A parts washer's lid is a shallow pan of 0.8 mm steel, held open by one stay at its middle. Design the piece that takes the stay's force and spreads it along the lid.

- The lid's underside is flat over 709 x 473 mm. Datum: the centre of that flat, y to the rear.
- The stay's pin, 5 mm across, runs along x. Its axis is 27 mm below the flat, at y = -6.
- The stay ends in a channel, 21 mm wide inside, that straddles your piece. It turns about the pin as the lid moves and sweeps an 11 mm radius.
- The stay pushes with 73 N when the lid rests on it. It pulls with 307 N when someone forces the lid back. In both cases the lid is open, and the stay runs from the pin to the rear and away from the flat, at only 11° to it.

There are splashes of water-based cleaner and oil. Quantity: 20,000 a year.

One central force has to reach the whole length of a thin lid, so this is a beam with a clevis in its middle. I make it from a single 1 mm DC01 strip, pierced and blanked in a die and bent to a hat section. It is 706 mm long, 15 mm high and 66 mm wide, with 16 mm brims for spot welds to the lid.

Two ears are cut free from the crown and turned down, so the clevis needs no extra bracket. They measure 20 mm over their outsides, which leaves 0.5 mm a side in the stay's channel. The 5.5 mm holes lie 12 mm below the crown, so the stay's 11 mm sweep clears it.

The ears leave windows in the crown, and the weakest section is there. The pull lies 11° off the flat, so 307 x sin 11° = 59 N acts square to the lid and 301 N acts along it, to the rear. With the lid's reaction spread evenly, the first gives a moment of 59 x 706 / 8 = 5,200 N mm. On a section modulus of about 490 mm³ that is 11 MPa. The second bends the hat sideways with 301 x 706 / 8 = 26,600 N mm. On about 2,000 mm³ that is 13 MPa, so the two make 24 MPa. The 301 N also acts 27 mm below the lid and tips the hat with 301 x 27 = 8,100 N mm. Between weld rows 82 mm apart that is a pull of 99 N on the front brim, and its share of the 59 N makes it about 130 N, so each row needs a spot weld level with the ears. A 14 mm strip of crown stays between the windows and ties the ears together. A separate 3 mm bar, welded along it, takes the strip's own bending.

The part in FreeCAD (millimetres):

```python
"""Stiffener. z = 0 is the crown's underside; the lid's flat is at z = 15, with x and y from its centre."""

import FreeCAD as App
import Part
from FreeCAD import Vector

HAT_L, HAT_W, HAT_H, HAT_BRIM, HAT_T = 706, 66, 15, 16, 1
EAR_GAP, EAR_W, EAR_H, EAR_Y, EAR_WINDOW, EAR_CLEAR = 18, 24, 12, -6, 35, 2
PIN_HOLE = 5.5


def bent(middle, t):
    """The section of a sheet whose middle line runs through (x, y, inside radius)."""
    points = [Vector(p[0], p[1], 0) for p in middle]
    runs = [(b - a).normalize() for a, b in zip(points, points[1:])]
    skins, starts, ends = [], [], []
    for half in (t / 2, -t / 2):  # left and right skin, all bends square
        edges = []
        last = points[0] + Vector(-runs[0].y, runs[0].x, 0) * half
        starts.append(last)
        for p, corner, u, v in zip(middle[1:-1], points[1:-1], runs, runs[1:]):
            r = p[2] + t / 2
            centre = corner + (v - u) * r
            skin = r - half * u.cross(v).z
            a, b = centre - v * skin, centre + u * skin
            edges.append(Part.LineSegment(last, a).toShape())
            edges.append(Part.Arc(a, centre + (u - v).normalize() * skin, b).toShape())
            last = b
        end = points[-1] + Vector(-runs[-1].y, runs[-1].x, 0) * half
        edges.append(Part.LineSegment(last, end).toShape())
        ends.append(end)
        skins.append(edges)
    left, right = skins
    start_cap = Part.LineSegment(starts[1], starts[0]).toShape()
    end_cap = Part.LineSegment(ends[0], ends[1]).toShape()
    return Part.Face(Part.Wire(left + [end_cap] + right[::-1] + [start_cap]))


t, side, brim, ear = HAT_T, (HAT_W - HAT_T) / 2, HAT_W / 2 + HAT_BRIM, (EAR_GAP + HAT_T) / 2
root = EAR_GAP / 2 - 2 * t

section = bent([(-brim, HAT_H - t / 2), (-side, HAT_H - t / 2, t), (-side, t / 2, t), (side, t / 2, t), (side, HAT_H - t / 2, t), (brim, HAT_H - t / 2)], t)
section.Placement = App.Placement(Vector(-HAT_L / 2, 0, 0), App.Rotation(Vector(1, 1, 1), 120))
hat = section.extrude(Vector(HAT_L, 0, 0))

window_w = EAR_W + 2 * EAR_CLEAR
window = Part.makeBox(2 * EAR_WINDOW, window_w, t, Vector(-EAR_WINDOW, EAR_Y - window_w / 2, 0))
window = window.makeFillet(EAR_W / 2, [e for e in window.Edges if e.BoundBox.ZLength > t / 2])
window = window.cut(Part.makeBox(2 * root, HAT_W, 3 * t, Vector(-root, EAR_Y - HAT_W / 2, -t)))
hat = hat.cut(window)

# two ears, turned down out of the windows
section = bent([(-ear, -EAR_WINDOW), (-ear, t / 2, t), (ear, t / 2, t), (ear, -EAR_WINDOW)], t)
section.Placement = App.Placement(Vector(0, EAR_Y + EAR_W, 0), App.Rotation(Vector(1, 0, 0), 90))
ears = section.extrude(Vector(0, -2 * EAR_W, 0))

x, low, high = -EAR_GAP, EAR_Y - EAR_W / 2, EAR_Y + EAR_W / 2
straight = Part.makePolygon([Vector(x, low, -EAR_H), Vector(x, low, EAR_H), Vector(x, high, EAR_H), Vector(x, high, -EAR_H)])
tip = Part.Arc(Vector(x, high, -EAR_H), Vector(x, EAR_Y, -EAR_H - EAR_W / 2), Vector(x, low, -EAR_H)).toShape()
tongue = Part.Face(Part.Wire(straight.Edges + [tip])).extrude(Vector(2 * EAR_GAP, 0, 0))
pin = Part.makeCylinder(PIN_HOLE / 2, 2 * EAR_GAP, Vector(x, EAR_Y, -EAR_H), Vector(1, 0, 0))
ears = ears.common(tongue).cut(pin)

result = hat.fuse(ears).removeSplitter()
Part.show(result)
```
